Eleven of these plates sit on one differing end plate to make a 6 mm high stator core, and with two cores a product we need 2.2 million a year. The core fits an 11.0 mm tube with keys reaching a radius of 6 mm, 1.2 mm wide at 0° and 2 mm wide at 90°, and runs inside a four-pole magnet with a 30 mm bore at 1,500 rpm. It carries four coils, wound in place by a needle that needs a 2 mm opening, and must let the rotor start from any rest. The end plate has 1.40 mm holes at a radius of 9.5 mm, at 0°, 90° and 180°.

Four poles at 1,500 rpm make a 50 Hz field, for which ordinary 0.5 mm electrical steel is suitable. I stamp the plate from M400-50A; twelve plates make the 6 mm.

Three half-sheared pegs, 1.42 mm across and 0.25 mm high, press into the end plate's holes. Each leaves a 1.40 mm pit above it for the next plate, so the stack holds together as it leaves the die.

The teeth are 3.6 mm wide, and 2.4 mm between their shoes lets the needle in. Each shoe's arc is shifted by 0.3 mm to one side, so the air gap grows from 0.4 to 0.8 mm along it. The rotor then parks off dead centre, where the coils can turn it.

The 11.06 mm bore leaves a glue gap. The keyways are 0.2 mm wider than their keys. Their places fix the angle, and their unequal widths keep the core from going on upside down, which would shift the shoes' arcs to the wrong side.

CAD program (FreeCAD, mm):

```python
"""Lamination. Its pegs point down, and are pressed into the pits or holes of the one below."""

import math
import FreeCAD as App
import Part
from FreeCAD import Vector

TUBE_D = 11
KEYS, KEY_R = ((0, 1.2), (90, 2)), 6  # (angle, width): unequal, so that the stack goes on one way up only
TEETH = 4
LAMINATION_T = 0.5
STACK_R, SHOE_R, YOKE_R, TOOTH_W, MOUTH_W, START_OFFSET = 14.5, 12.7, 7.6, 3.6, 2.4, 0.3
PEG_R, PEG_D, PEG_H, PEG_PRESS = 9.5, 1.4, 0.25, 0.02  # half-sheared pegs interlock the laminations
PIN_ANGLES = (0, 90, 180)
GLUE_GAP = 0.06


def polar(r, angle):
    return Vector(r * math.cos(math.radians(angle)), r * math.sin(math.radians(angle)), 0)


def upright_edges(shape):
    return [e for e in shape.Edges if abs(e.tangentAt(e.FirstParameter).z) > 0.99]


def stack_outline():
    """Each shoe falls away to one side, so that the rotor parks off dead centre."""
    # the tooth on the -X side
    apex = Vector(-MOUTH_W / 2 ** 0.5, 0, 0)
    wedge = Part.Face(
        Part.makePolygon([apex, apex + polar(2 * STACK_R, 135), apex + polar(2 * STACK_R, 225), apex])
    ).extrude(Vector(0, 0, LAMINATION_T))
    web = Part.makeBox(SHOE_R + 0.5, TOOTH_W, LAMINATION_T, Vector(-SHOE_R - 0.5, -TOOTH_W / 2, 0))
    tooth = (
        Part.makeCylinder(STACK_R - START_OFFSET / 3, LAMINATION_T, Vector(0, -START_OFFSET, 0))
        .cut(Part.makeCylinder(SHOE_R, LAMINATION_T))
        .common(wedge)
        .fuse(web)
        .removeSplitter()
    )
    outline = Part.makeCylinder(YOKE_R, LAMINATION_T)
    for i in range(TEETH):
        outline = outline.fuse(tooth.rotated(Vector(0, 0, 0), Vector(0, 0, 1), i * 360 / TEETH))
    outline = outline.removeSplitter()
    return outline.makeFillet(0.3, upright_edges(outline))


def stator_plate():
    """A flat plate of the stack, with its keyed bore."""
    bore = Part.makeCylinder((TUBE_D + GLUE_GAP) / 2, LAMINATION_T)
    for angle, width in KEYS:
        key = Part.makeBox(KEY_R + 0.2, width + 0.2, LAMINATION_T, Vector(0, -(width + 0.2) / 2, 0))
        key = key.makeFillet(0.25, upright_edges(key))
        bore = bore.fuse(key.rotated(Vector(0, 0, 0), Vector(0, 0, 1), angle))
    return stack_outline().cut(bore.removeSplitter())


pins = [polar(PEG_R, angle) for angle in PIN_ANGLES]
pegs = [Part.makeCylinder((PEG_D + PEG_PRESS) / 2, PEG_H, pin - Vector(0, 0, PEG_H)) for pin in pins]
pits = [Part.makeCylinder(PEG_D / 2, PEG_H, pin + Vector(0, 0, LAMINATION_T - PEG_H)) for pin in pins]

result = stator_plate().fuse(pegs).cut(pits).removeSplitter()
Part.show(result)
```
